Wire of 2 to 5 mm is wound on this spool, which an operator swaps by hand with up to 4.5 kg of copper on it. It must hold at least 20 m of 5 mm wire and take up at least 35 m/min from the first layer at 300 rpm.

It stands on an upright spindle. Heights count from the seat, a 64 mm collar:
- Foot 29.94 mm, up to 14; stem 15.94 mm, up to 72; then a cone to 76.
- Two 8 mm drive pins on 48 mm, standing 7 high.
- Two opposed sprung 5 mm balls at 7, reaching out to a radius of 15.8 mm. They should hold the spool down and let go by hand.

The machine lays wire between 15 and 75. For threading, the wire arrives at 26, and its end must be held there; a hexagon key is allowed.

The drive gives 12 N m, 36 N m at peak. The wire pulls with up to 200 N. Fifty a year.

**Winding sizes.** On a 40 mm core, 5 mm wire starts on a 45 mm circle: π x 0.045 m x 300 = 42 m/min. Flanges of 120 mm, 60 mm apart, hold 8 layers of 12 turns: 96 x π x 80 mm = 24 m. The last layer, at 57.5 mm, needs 11.5 N m of the 12.

**Material.** Turned aluminium, anodised, weighs about 1 kg; steel would add 2 kg to every lift.

**Seat.** The bore fits the spindle only at its ends: 30 mm at the foot, 16 mm at the stem. Between them it is relieved to 17 mm, so it slides on easily. 200 N at the upper flange puts 200 x 68 / 59 = 230 N on the stem, or 1.2 N/mm² over 16 x 12 mm.

**Drive.** Two 8.2 mm holes, 9 mm deep, take the pins and leave 6 mm of flange under the wire. At peak each pin carries 36 N m / 48 mm = 750 N.

**Catch.** The balls press on a 30° flank of a 1 mm groove, which draws the spool down.

**Wire end.** It enters a 5.5 mm hole in the core, and an M6 set screw clamps it from the side.

CAD program (OpenSCAD, mm):

```openscad
// Spool.

$fn = 96;

eps = 0.01;
pitch = 1;  // M6
edge = 0.5;  // broken edge
cabinet_h = 360;
foot_h = 20;
table_t = 15;
deck_t = 15;
post_h = 80;
table_z = foot_h + cabinet_h + table_t;
deck_z = table_z + post_h + deck_t;
spool_d = 120;
core_d = 40;
flange_t = 15;
spool_width = 60;
spool_seat = 20;
spigot_d = 16;
spigot_foot_d = 30;
spool_bore_l = 77;
spool_relief_d = 17;
spool_relief_l = 60;
spool_pilot = [15.5, 79];
plunger_h = 7;
plunger_ball = 5;
plunger_catch = 0.6;
// groove for the spindle's sprung balls; they bear on its sloping flank and press the spool onto the collar
catch_depth = 1;
catch_angle = 30;
catch_top = 9.5;
catch_run = catch_depth / tan(catch_angle);
catch_h = plunger_h - plunger_catch / tan(catch_angle) - plunger_ball / 2 * tan(catch_angle / 2);
drive_pin_pitch = 48;
pin_hole_d = 8.2;
pin_hole_l = 9;
anchor_d = 5.5;
anchor_screw_x = 14;
anchor_thread = 1;
carriage_gap = 21;
carriage_t = 10;
head_z = deck_z + carriage_gap + carriage_t;
roller_h = 20;
roller_foot_h = 5;
wire_h = roller_foot_h + roller_h / 2;
anchor_h = head_z + wire_h - deck_z - spool_seat;

height = spool_width + 2 * flange_t;
bore = spigot_foot_d / 2;

// Half section of a flange with broken rims.
module flange_section() {
    r = spool_d / 2;
    polygon([
        [0, 0], [r - edge, 0], [r, edge],
        [r, flange_t - edge], [r - edge, flange_t], [0, flange_t]
    ]);
}

// Half section of the stepped bore.
module bore_section() {
    polygon([
        [0, -eps],
        // lead-in and groove for the plungers' balls
        [bore + catch_depth, -eps],
        [bore + catch_depth, 0],
        [bore, catch_run],
        [bore, catch_h],
        [bore + catch_depth, catch_h + catch_run],
        [bore + catch_depth, catch_top],
        [bore, catch_top],
        [bore, flange_t],
        [spool_relief_d / 2, flange_t],
        [spool_relief_d / 2, spool_relief_l],
        [spigot_d / 2, spool_relief_l],
        [spigot_d / 2, spool_bore_l],
        // room for the reamer's lead
        [spool_pilot[0] / 2, spool_bore_l],
        [spool_pilot[0] / 2, spool_pilot[1]],
        [0, spool_pilot[1]]
    ]);
}

difference() {
    rotate_extrude($fn = 192)
        difference() {
            union() {
                flange_section();
                square([core_d / 2, height]);
                translate([0, height - flange_t]) flange_section();
            }
            bore_section();
        }

    // drive pins
    for (y = [-1, 1] * drive_pin_pitch / 2)
        translate([0, y, -eps])
            cylinder(d = pin_hole_d, h = pin_hole_l + eps);

    // wire anchor
    translate([0, 0, anchor_h])
        rotate([0, 90, 0])
            cylinder(d = anchor_d, h = core_d / 2 + eps);

    // M6 wire clamp
    translate([anchor_screw_x, core_d / 2, anchor_h])
        rotate([90, 0, 0]) {
            cylinder(d = 6, h = core_d / 2 + anchor_thread);
            cylinder(d = 6 - pitch, h = core_d / 2 + anchor_thread + 1.5 * pitch);
        }
}
```
